This is the outer shell of a water cannon's nozzle. It carries the actuator that slides the spray sleeve, and limits that sleeve's stroke.

Lengths run forward from the nozzle body's ring face:
- Ring: 97 mm in diameter. Ahead of it the body is 84 mm for 74 mm, with 36 holes of 4.1 mm round it at 62.
- The body ends up at any angle when it is tightened; the actuator must then stand upright within 5 degrees.
- Sleeve: 96 mm outside, starts at 78, moves 20 forward; its flange stands at 157 when back.
- Three stop screws M10 × 1 meet the sleeve's groove at 114; two M6 grease nipples stand at 142.
- Actuator foot: 24 × 60, 50 above the axis, centred at 42, two M5 screws 46 apart.
- Push: 700 N at most.

Spray and knocks; 50 a year.

Nearly every surface is round about the jet, so the barrel is turned from 6061-T6 tube; then its seat is milled, its holes are tapped and it is powder coated, with the 84 bore, the seat and the threads masked: the body has only 0.05 mm of play in that bore.

The bore is 84 for the first 74 mm, to sit on the body, and 97 beyond, which leaves 0.5 all round the sleeve. Outside it is 106, with a cone at the rear that starts flush with the 97 ring. It is 156 long and ends 1 mm short of the sleeve's flange.

Two M6 dog screws, 200 degrees apart, enter the body's ring of holes. These lie 10 degrees apart, so the barrel can always be set within 5 degrees of upright.

The actuator's flat is milled 50 above the axis, from the cone to 73 from the ring face, which makes it 70 long. It leaves 8 mm of wall for the M5 threads. Round the sleeve the wall is 4.5, enough for the short, fine threads of the three stop screws.

The part in build123d (millimetres):

```python
"""Nozzle barrel. z runs forward along the jet, with the body's ring face at z = 108; y points up to the actuator."""

from math import cos, radians, sin, tan
from build123d import *

X, Y, Z = Vector(1, 0, 0), Vector(0, 1, 0), Vector(0, 0, 1)
SIDES = (1, -1)  # forward, then back along the jet from the middle of the actuator's foot
CUT = Mode.SUBTRACT
RING_D = 97
BARREL_START = 108
BARREL_END = 264
BARREL_D = 106
BARREL_SEAT = 182
INDEX_AT = 170
BODY_D = 84
SLEEVE_D = 96
SLEEVE_STOP = 222
NIPPLE_AT = 250
ACTUATOR_AT = 150
ACTUATOR_SEAT = 50
ACTUATOR_FEET = 23
ACTUATOR_FLAT = 181


def frame(origin=(0, 0, 0), z=Z, x=None):
    """A plane through origin whose normal is z."""
    z = Vector(z).normalized()
    return Plane(origin, x if x is not None else Y if abs(z.X) > 0.99 else (X - z * z.X), z)


def heading(angle):
    return Vector(cos(radians(angle)), sin(radians(angle)))


def outline(corners, plane=Plane.XY):
    """A face through corners (x, y) or (x, y, radius)."""
    points, ends, edges = [Vector(*c[:2]) for c in corners], [], []
    for k, (corner, p) in enumerate(zip(corners, points)):
        back, on = (points[k - 1] - p).normalized(), (points[(k + 1) % len(points)] - p).normalized()
        reach = corner[2] / tan(radians(back.get_angle(on)) / 2) if len(corner) > 2 else 0
        ends.append((p + back * reach, p + on * reach, -back))
    for k, (start, end, way) in enumerate(ends):
        if (start - ends[k - 1][1]).length > 1e-6:
            edges.append(Edge.make_line(ends[k - 1][1], start))
        if (end - start).length > 1e-6:
            edges.append(Edge.make_tangent_arc(start, way, end))
    return plane * Face(Wire(edges))


def prism(corners, low, high, plane=Plane.XY, mode=Mode.ADD):
    extrude(outline(corners, plane.offset(low)), high - low, dir=plane.z_dir, mode=mode)


def block(xs, ys, zs, r=0, plane=Plane.XY, mode=Mode.ADD):
    """A box between limits (one number: centred), its upright edges rounded by r."""
    (x0, x1), (y0, y1), (z0, z1) = (sorted(v) if isinstance(v, tuple) else (-v / 2, v / 2) for v in (xs, ys, zs))
    prism([(*p, r) if r else p for p in ((x0, y0), (x1, y0), (x1, y1), (x0, y1))], z0, z1, plane, mode)


def rounds(d, low, high, at=((0, 0),), plane=Plane.XY, mode=Mode.ADD):
    with BuildSketch(plane.offset(low), mode=Mode.PRIVATE) as circles:
        with Locations(*at):
            Circle(d / 2)
    extrude(circles.sketch, high - low, dir=plane.z_dir, mode=mode)


def holes(d, low, high, at=((0, 0),), plane=Plane.XY):
    rounds(d, low, high, at, plane, CUT)


def chamfered(profile, edge):
    """A profile of (diameter, z) as (radius, z), its square outer corners broken by edge; a slight step becomes a lead-in 1 long."""
    points, out = [Vector(d / 2, z) for d, z in profile], []
    sense = sum(a.cross(b).Z for a, b in zip(points, points[1:] + points[:1]))
    for k, p in enumerate(points):
        back, on = points[k - 1] - p, points[(k + 1) % len(points)] - p
        short, long = sorted((back, on), key=lambda side: side.length)
        square = edge and p.X > 0 and abs(back.dot(on)) < 1e-6 and on.cross(back).Z * sense > 0
        if square and short.length > 2 * edge + 0.1:
            out += [p + back.normalized() * edge, p + on.normalized() * edge]
        elif square and 0 < abs(short.X) < 0.4:
            out.append(p + long.normalized())
        else:
            out.append(p)
    return [(p.X, p.Y) for p in out]


def spun(corners, plane=Plane.XY, mode=Mode.ADD):
    """Revolves corners (radius, z) or (radius, z, fillet) about the plane's normal."""
    revolve(outline(corners, Plane(plane.origin, plane.x_dir, -plane.y_dir)), Axis(plane.origin, plane.z_dir), mode=mode)


def turned(profile, edge=0.5, plane=Plane.XY, mode=Mode.ADD):
    spun(chamfered(profile, edge), plane, mode)


def radial(angle, z, r, plane=Plane.XY):
    """A plane that looks outward from the axis of another."""
    return Plane(plane.location * frame(heading(angle) * r + Z * z, heading(angle), heading(angle + 90)).location)


BARREL_SCREWS = [frame(heading(a) * BARREL_D / 2 + Z * INDEX_AT, heading(a)) for a in (-10, 190)]
STOP_SCREWS = [radial(a, SLEEVE_STOP, BARREL_D / 2) for a in (0, 180, 270)]
NIPPLES = [frame(heading(a) * BARREL_D / 2 + Z * NIPPLE_AT, heading(a)) for a in (95, 275)]

with BuildPart() as barrel:
    turned([(BODY_D, BARREL_START), (RING_D, BARREL_START), (BARREL_D, BARREL_START + 10), (BARREL_D, BARREL_END), (SLEEVE_D + 1, BARREL_END), (SLEEVE_D + 1, BARREL_SEAT), (BODY_D, BARREL_SEAT)])
    block(BARREL_D, (ACTUATOR_SEAT, BARREL_D), (BARREL_START, ACTUATOR_FLAT), mode=CUT)
    for s in SIDES:
        holes(5, BODY_D / 2 - 1, ACTUATOR_SEAT, plane=frame(Z * (ACTUATOR_AT + s * ACTUATOR_FEET), Y))
    for plane in BARREL_SCREWS:
        holes(6, -12, 0, plane=plane)
    for plane in STOP_SCREWS:
        holes(10, -6, 0, plane=plane)
    for plane in NIPPLES:
        holes(6, -6, 0, plane=plane)

result = barrel.part
```
